Lower half of the hand grip of a toy reacher, used indoors. Datum: x forward along the shaft's axis, z = 0 the joint plane.

- Three fingers, 50 mm wide together, pull a bar back towards the palm. The bar is 63.8 mm long, with its middle at y = −4.
- The bar's end tongues are 4 mm thick about z = 0 and 18 mm long. Released, they must stop with their fronts at x = 55.8. They travel back 9.5 mm, plus 3 mm spare.
- Outside the tongues are runners, at x = 32.3 to 70.3 when released, with outer edges at y = 37.15 and −44.65.
- A 2.2 mm pull rod leaves forwards at y = 4.4.
- The shaft, a 27 x 13 mm oval tube with a 1.4 mm wall and a channel 10.5 mm wide and 0.8 mm deep along its top and underside, starts at x = 84. At x = 122, y = ±8 it has 4.7 mm holes below and 2.4 mm holes above.
- The upper half has sockets 4.7 mm wide, 1.8 mm deep, at (16, 32.7), (9, −35), (74, 32.7) and (75.5, −40), for 2.2 mm tapping screws.
- Grip 150 N; 150 g carried 440 mm ahead of the window.
- 200,000 a year.

The grip has to guide the bar, stop it and hold the shaft, so I mould all of that into one ABS shell, drawn straight from the joint plane. The wall is 1.6 mm and the window 65 mm wide.

Each rail's inner wall has a slot for the tongue, 2.25 mm deep in this half, which leaves 0.25 mm of play. It is 30.6 mm long: 18 for the tongue, 9.5 for the stroke and 3.1 spare. Its front end is the stop. An unbroken rib along each rail carries the runner, and the cross ribs that prop it end well clear of the runner's path.

The shaft lies in two cradles, at the mouth and near its end. Two bosses pass through its 4.7 mm holes and bear under the upper wall, so the screws clamp that wall and don't crush the tube.

The payload puts 1.47 × 440 = 650 N·mm into the shoulders beside the window. These are open channels that would twist, so zigzag ribs brace them.

The part in FreeCAD (millimetres):

```python
"""Handle bottom: the plain side, without the screws' heads. It is drawn above the seam at z = 0, and mirrored below it at the end."""

import FreeCAD as App
import Part
from FreeCAD import Vector
from math import atan2, cos, radians, sin, sqrt, tan

RIB = 1.0  # at its free edge, the thinnest that fills safely
TIE_FOOT = 0.5  # ribs from a boss to a wall end this far above the seam
DRAFT = 1.0
PIN_DRAFT = 0.5  # ribs, pins and bores
RELIEF_DRAFT = 15  # the studs' flanks lean three times this
PLAY = 0.25  # between faces that slide
SEAT_PLAY = 0.15  # round pieces that only lie in a seat
CRUSH = 0.1  # the lands of the shaft's cradles stand this far into it
LEAD_IN = 0.3
SMALLEST_R = 0.6
PIVOT_X = 439
WELL_BOSS_D = 6.8
PILOT_D = 1.8
PILOT_BOSS_D = 4.4
SPIGOT_H = 1.8  # each pilot boss stands this far over the seam, in a socket of the upper half
SHAFT_SPIGOT_H = 5.1
HANDLE_H, HANDLE_EDGE = 9, 2.5
HANDLE_WALL = 1.6  # its ribs' roots are 0.7 of this, against sink
HANDLE_LEFT, HANDLE_RIGHT, HANDLE_REAR = 39, -46.5, -11.3
COLLAR_HALF, COLLAR_END = 16, 129
HANDLE_OUTLINE = [(-4.3, HANDLE_RIGHT, 4), (80.5, HANDLE_RIGHT, 4), (94.5, -COLLAR_HALF, 1.5), (COLLAR_END - 0.6, -COLLAR_HALF, 3),
                  (COLLAR_END - 0.6, COLLAR_HALF, 3), (92, COLLAR_HALF, 1.5), (77.5, HANDLE_LEFT, 4), (-3, HANDLE_LEFT, 3),
                  (-3, 33.6, 3), (8.2, 28.5, 6), (6.5, 12, 40), (HANDLE_REAR, -21, 55)]
WINDOW_Y, WINDOW_HALF, WINDOW_REAR, WINDOW_SHOULDER, WINDOW_FRONT = -4, 32.5, 22, 71.5, 81.5
WINDOW_OUTLINE = [(WINDOW_REAR, WINDOW_Y - WINDOW_HALF, 4), (WINDOW_SHOULDER, WINDOW_Y - WINDOW_HALF, 2), (WINDOW_FRONT, -13, 4),
                  (WINDOW_FRONT, 11, 4), (WINDOW_SHOULDER, WINDOW_Y + WINDOW_HALF, 2), (WINDOW_REAR, WINDOW_Y + WINDOW_HALF, 3)]
COLLAR_BANDS, COLLAR_BAND_H = [(104, 107), (117.5, COLLAR_END)], 0.6
COLLAR_STUDS, COLLAR_STUD_D = (112.2, 4.6, 5.2), 2.2  # on the plain side: middle, pitch along and across
GRIP_RIBS, GRIP_RIB_Y, GRIP_RIB_PITCH, GRIP_RIB_W, GRIP_RIB_H, GRIP_RIB_END = 14, -39.5, 2.7, 1.8, 0.3, 17
SHAFT_SCREW_Y, COLLAR_SCREW_X = 8, 122
HORN_SCREW, GRIP_SCREW, LEFT_SCREW, RIGHT_SCREW = FRAME_SCREWS = [(16, 32.7), (9, -35), (74, 32.7), (75.5, -40)]
FRAME_TIES = [((HANDLE_REAR, GRIP_SCREW[1]), (WINDOW_REAR, GRIP_SCREW[1])), ((GRIP_SCREW[0], HANDLE_RIGHT), (GRIP_SCREW[0], 0)),
              ((HANDLE_REAR, 0), (WINDOW_REAR, 0)), (HORN_SCREW, (HORN_SCREW[0], HANDLE_LEFT)),
              (LEFT_SCREW, (LEFT_SCREW[0], 27.8)), ((RIGHT_SCREW[0], -36.2), (RIGHT_SCREW[0], HANDLE_RIGHT))]  # from, to
NECK_RIB, NECK_RIB_Y = 1.2, COLLAR_HALF - HANDLE_WALL / 2  # two short, stouter ribs carry the neck's sides on to the window
BRACES = [((71.5, 28.5), (86, 25)), ((87.5, 23), (81, NECK_RIB_Y)), ((71, -37), (85, -34.5)), ((86, -32.5), (77, -25)),
          ((78, -23), (93, -18.5))]  # a zigzag from each rail to the neck, whose ribs neither cross nor share a foot
RAIL_GUIDE = (23, 68)  # one unbroken rib along each rail, on which the bar's runner slides
RAIL_TIES, RAIL_TIE_FOOT = (28, 45, 62), 3.6  # they prop that rib, and end well clear of the runner
COLLAR_SCREWS = [(COLLAR_SCREW_X, side * SHAFT_SCREW_Y) for side in (1, -1)]
BAR_X = 35.3
TONGUE_FROM, TONGUE_TO, TONGUE_H = 2.5, 20.5, 2
STOP_LAND = 0.8  # the width of a slot's front end that stops the tongue; behind it the wall is bevelled to clear the 2 mm radius between tongue and runner
RUNNER_TIP = 3
RUNNER_EDGES = [side - HANDLE_WALL - PLAY for side in (HANDLE_LEFT - WINDOW_Y, WINDOW_Y - HANDLE_RIGHT)]  # left and right
OVERTRAVEL = 3.1  # left when the pads meet: 0.5 for play, 1.5 for the lengths of rod, shaft and shells, the rest to press with
SHAFT_W, SHAFT_H = 27, 13
SHAFT_WALL = 1.4
SHAFT_FROM = 84
HANDLE_CRADLE = SHAFT_FROM + 2
CHANNEL_W, CHANNEL_DEPTH, CHANNEL_FLANK = 10.5, 0.8, 0.7
JAW_SWING = 43
PIN_R = 13
PIN_LEAD = JAW_SWING / 2
PIN_X = PIN_R * sin(radians(PIN_LEAD))
STROKE = PIN_X + PIN_R * sin(radians(JAW_SWING - PIN_LEAD))
ROD_Y = 4.8
ROD_FROM, ROD_TO = BAR_X + 7, PIVOT_X - 21.2
ROD_HOLE_D = 3.2


def lean(height, angle=DRAFT):
    return height * tan(radians(angle))


def rod_y(x):
    return ROD_Y * (ROD_TO - x) / (ROD_TO - ROD_FROM)


def directions(corners):
    """Each corner with the directions in which the outline comes to it and goes on."""
    for before, corner, after in zip(corners[-1:] + corners[:-1], corners, corners[1:] + corners[:1]):
        come = Vector(corner[0] - before[0], corner[1] - before[1], 0)
        go = Vector(after[0] - corner[0], after[1] - corner[1], 0)
        come.normalize()
        go.normalize()
        yield corner, come, go


def rounded(corners, inset=0, smallest=SMALLEST_R):
    """An outline's corners (x, y, radius), which run anticlockwise, or those of the line that lies inset within it."""
    moved = []
    for (x, y, radius), come, go in directions(corners):
        step = Vector(0, 0, 1).cross(come + go) * (inset / (1 + come.dot(go)))
        if radius:
            radius = max(radius - inset * (1 if come.cross(go).z > 0 else -1), smallest)
        moved.append((x + step.x, y + step.y, radius))
    return moved


def outline(corners, z):
    """The closed wire through the rounded corners, at height z."""
    bends = []
    for (x, y, radius), come, go in directions(corners):
        point = Vector(x, y, z)
        if radius:
            half_turn = come.getAngle(go) / 2
            reach = radius * tan(half_turn)
            inwards = go - come
            inwards.normalize()
            bends.append((point - come * reach, point + inwards * (radius / cos(half_turn) - radius), point + go * reach))
        else:
            bends.append((point,))
    edges = []
    for bend, following in zip(bends, bends[1:] + bends[:1]):
        if len(bend) == 3:
            edges.append(Part.Arc(*bend).toShape())
        edges.append(Part.LineSegment(bend[-1], following[0]).toShape())
    return Part.Wire(edges)


def rectangle(x0, x1, y0, y1):
    return [(x0, y0, 0), (x1, y0, 0), (x1, y1, 0), (x0, y1, 0)]


def prism(corners, z0, z1, angle=DRAFT):
    """The outline at z0, drafted in towards z1; a negative angle flares it."""
    end = rounded(corners, lean(z1 - z0, angle), 0)
    return Part.makeLoft([outline(corners, z0), outline(end, z1)], True, True)


def tie(start, end, top, foot=TIE_FOOT, width=RIB):
    """A rib between two points, which hangs down to its foot."""
    start, end = Vector(*start, 0), Vector(*end, 0)
    run = end - start
    run.normalize()
    side = Vector(-run.y, run.x, 0) * (width / 2)
    corners = [(p.x, p.y, 0) for p in (start - side, end - side, end + side, start + side)]
    return prism(corners, foot, top, -PIN_DRAFT)


def turned(*steps):
    """A round feature about z, from its (diameter, z) upwards."""
    cones = [Part.makeCone(d0 / 2, d1 / 2, z1 - z0, Vector(0, 0, z0)) for (d0, z0), (d1, z1) in zip(steps, steps[1:])]
    return cones[0].fuse(cones[1:])


def peg(d, z0, z1, angle=DRAFT):
    """A drafted cylinder, d across at z0; a negative angle flares it."""
    return Part.makeCone(d / 2, d / 2 - lean(z1 - z0, angle), z1 - z0, Vector(0, 0, z0))


def rod_notch(x0, x1, y, d=ROD_HOLE_D):
    return Part.makeCylinder(d / 2, x1 - x0, Vector(x0, y, 0), Vector(1, 0, 0))


def add_pilot_bosses(piece, places, inside, room, top, spigot=SPIGOT_H):
    """Plain side: a boss that stands over the seam, cored down to the roof for the screw."""
    boss = turned((PILOT_BOSS_D - 2 * LEAD_IN, -spigot), (PILOT_BOSS_D, LEAD_IN - spigot), (PILOT_BOSS_D + 2 * lean(top + spigot, PIN_DRAFT), top))
    pilot = turned((PILOT_D + 2 * LEAD_IN, -spigot), (PILOT_D, LEAD_IN - spigot), (PILOT_D - 2 * lean(top + spigot, PIN_DRAFT), top))
    bosses = [boss.translated(Vector(x, y, 0)).common(inside) for x, y in places]
    pilots = [pilot.translated(Vector(x, y, 0)).common(room) for x, y in places]
    return piece.fuse(bosses).cut(pilots)


def over_seam(solid, depth=SPIGOT_H + 1):
    """A shell's room, carried on past the seam so that the bosses may stand over it."""
    box = solid.BoundBox
    return solid.fuse(Part.makeBox(box.XLength, box.YLength, depth, Vector(box.XMin, box.YMin, -depth)))


def shaft_section(x, inset=0):
    """A flat oval with a shallow channel along each side."""
    half, flat = SHAFT_H / 2 - inset, (SHAFT_W - SHAFT_H) / 2
    floor, slip = half - CHANNEL_DEPTH, inset * tan(atan2(CHANNEL_DEPTH, CHANNEL_FLANK) / 2)
    foot = CHANNEL_W / 2 + slip
    side = [(flat, half), (foot + CHANNEL_FLANK, half), (foot, floor), (-foot, floor), (-foot - CHANNEL_FLANK, half), (-flat, half)]
    upper = [Vector(x, y, z) for y, z in side]
    lower = [Vector(x, -y, -z) for y, z in side]
    return Part.Face(Part.Wire([*Part.makePolygon(upper).Edges,
                                Part.Arc(upper[-1], Vector(x, -flat - half, 0), lower[0]).toShape(),
                                *Part.makePolygon(lower).Edges,
                                Part.Arc(lower[-1], Vector(x, flat + half, 0), upper[0]).toShape()]))


def shaft_body(x0, x1, inset=0):
    """A length of the shaft as if it were solid, or what lies this far inside its skin."""
    return shaft_section(x0, inset).extrude(Vector(x1 - x0, 0, 0))


def cradle_opening(x0, x1):
    """It clears the shaft but for four crush lands at 45 degrees, which wedge the round edges as the shells are screwed shut."""
    across = (SHAFT_W - SHAFT_H) / sqrt(2) + SHAFT_H - 2 * CRUSH
    tip = across / sqrt(2)
    square = Part.makePolygon([Vector(x0, y, z) for y, z in ((tip, 0), (0, tip), (-tip, 0), (0, -tip), (tip, 0))])
    return shaft_body(x0, x1, -SEAT_PLAY).common(Part.Face(square).extrude(Vector(x1 - x0, 0, 0)))


def add_shaft_bosses(piece, places, inside, room, top):
    """Plain side: pilot bosses that cross the shaft's bore, with tips shaped to bear under its upper wall."""
    x = places[0][0]
    bore = shaft_body(x - WELL_BOSS_D, x + WELL_BOSS_D, SHAFT_WALL)
    shaft = shaft_body(x - WELL_BOSS_D, x + WELL_BOSS_D)
    return add_pilot_bosses(piece, places, inside.fuse(bore), room.fuse(shaft), top, SHAFT_SPIGOT_H)


def handle_body(inset=0):
    """The handle's D frame, or what lies this far inside its skin."""
    body = prism(rounded(HANDLE_OUTLINE, inset), 0, HANDLE_H - inset)
    body = body.cut(prism(rounded(WINDOW_OUTLINE, -inset), 0, HANDLE_H, -DRAFT))
    top = max(body.Faces, key=lambda face: face.CenterOfMass.z)
    return body.makeFillet(HANDLE_EDGE - inset, top.Edges)


def collar_band(x0, x1, inset=0):
    """A raised band round the collar, or what lies this far inside its skin."""
    half, top = COLLAR_HALF + COLLAR_BAND_H - inset, HANDLE_H + COLLAR_BAND_H - inset
    band = prism(rectangle(x0 + inset, x1 - inset, -half, half), 0, top)
    roof = max(band.Faces, key=lambda face: face.CenterOfMass.z)
    band = band.makeFillet(HANDLE_EDGE + COLLAR_BAND_H - inset, [edge for edge in roof.Edges if edge.BoundBox.YLength < 0.01])
    ends = sorted(band.Faces, key=lambda face: face.CenterOfMass.x)
    return band.makeFillet(COLLAR_BAND_H - 0.1, [edge for end in (ends[0], ends[-1]) for edge in end.Edges if edge.CenterOfMass.z > 1])


def handle_room(inset):
    """What lies this far inside the handle's skin, which the wide band raises at the mouth."""
    return handle_body(inset).fuse(collar_band(*COLLAR_BANDS[1], inset)).removeSplitter()


def handle_openings():
    """The slots whose front ends stop the bar's tongues, the rod's hole and the shaft's mouth, all open to the seam."""
    x0, x1 = BAR_X + TONGUE_FROM - STROKE - OVERTRAVEL, BAR_X + TONGUE_TO
    land, reach = WINDOW_HALF + STOP_LAND, WINDOW_HALF + HANDLE_WALL + 1
    side = [(x0, reach), (x1 + reach - land, reach), (x1, land)]
    slots = [(x, WINDOW_Y - y, 0) for x, y in side] + [(x, WINDOW_Y + y, 0) for x, y in side[::-1]]
    return [prism(slots, 0, TONGUE_H + PLAY),
            rod_notch(WINDOW_FRONT - 1, WINDOW_FRONT + HANDLE_WALL + 1, rod_y(WINDOW_FRONT - STROKE / 2)),
            cradle_opening(COLLAR_END - 4, COLLAR_END + 1)]


def handle_shell(room):
    roof, inside = HANDLE_H - HANDLE_WALL / 2, handle_body(HANDLE_WALL / 2)
    guides = [WINDOW_Y + side * (edge - RUNNER_TIP + RIB) for side, edge in zip((1, -1), RUNNER_EDGES)]
    shell = handle_body().fuse([collar_band(x0, x1) for x0, x1 in COLLAR_BANDS])
    # Ribs across the swell of the palm grip
    swell = handle_body(-GRIP_RIB_H)
    grip = []
    for k in range(GRIP_RIBS):
        y = GRIP_RIB_Y + k * GRIP_RIB_PITCH
        grip.append(prism(rectangle(-GRIP_RIB_END, GRIP_RIB_END, y - GRIP_RIB_W / 2, y + GRIP_RIB_W / 2), 0, HANDLE_H + 1).common(swell))
    shell = shell.fuse(grip).cut(room)
    ties = [tie(start, end, roof) for start, end in FRAME_TIES]
    ties += [tie(start, end, roof, 0) for start, end in BRACES]
    # The runners' guides and their props
    ties += [tie(*[(x, y) for x in RAIL_GUIDE], roof, TONGUE_H + PLAY) for y in guides]
    ties += [tie((x, HANDLE_RIGHT), (x, HANDLE_LEFT), roof, RAIL_TIE_FOOT) for x in RAIL_TIES]
    # The neck's ribs, and the shaft's inner cradle between them
    ties += [tie((WINDOW_SHOULDER, y), (COLLAR_BANDS[0][0], y), roof, 0, NECK_RIB) for y in (NECK_RIB_Y, -NECK_RIB_Y)]
    cradle = tie((HANDLE_CRADLE, -NECK_RIB_Y), (HANDLE_CRADLE, NECK_RIB_Y), roof).cut(cradle_opening(SHAFT_FROM, COLLAR_END))
    shell = shell.fuse([rib.common(inside) for rib in ties] + [cradle])
    return shell.cut(handle_openings()).removeSplitter()


inside, room = handle_room(HANDLE_WALL / 2), handle_room(HANDLE_WALL)
stud_x, along, across = COLLAR_STUDS
piece = handle_shell(room)
piece = add_pilot_bosses(piece, FRAME_SCREWS, over_seam(inside), over_seam(room), HANDLE_H)
piece = add_shaft_bosses(piece, COLLAR_SCREWS, inside, room, HANDLE_H)
stud = peg(COLLAR_STUD_D, HANDLE_H, HANDLE_H + COLLAR_BAND_H, 3 * RELIEF_DRAFT)
piece = piece.fuse([stud.translated(Vector(stud_x + i * along, j * across, 0)) for i in (-0.5, 0.5) for j in range(-2, 3)])

result = piece.removeSplitter().mirror(Vector(0, 0, 0), Vector(0, 0, 1))
Part.show(result)
```
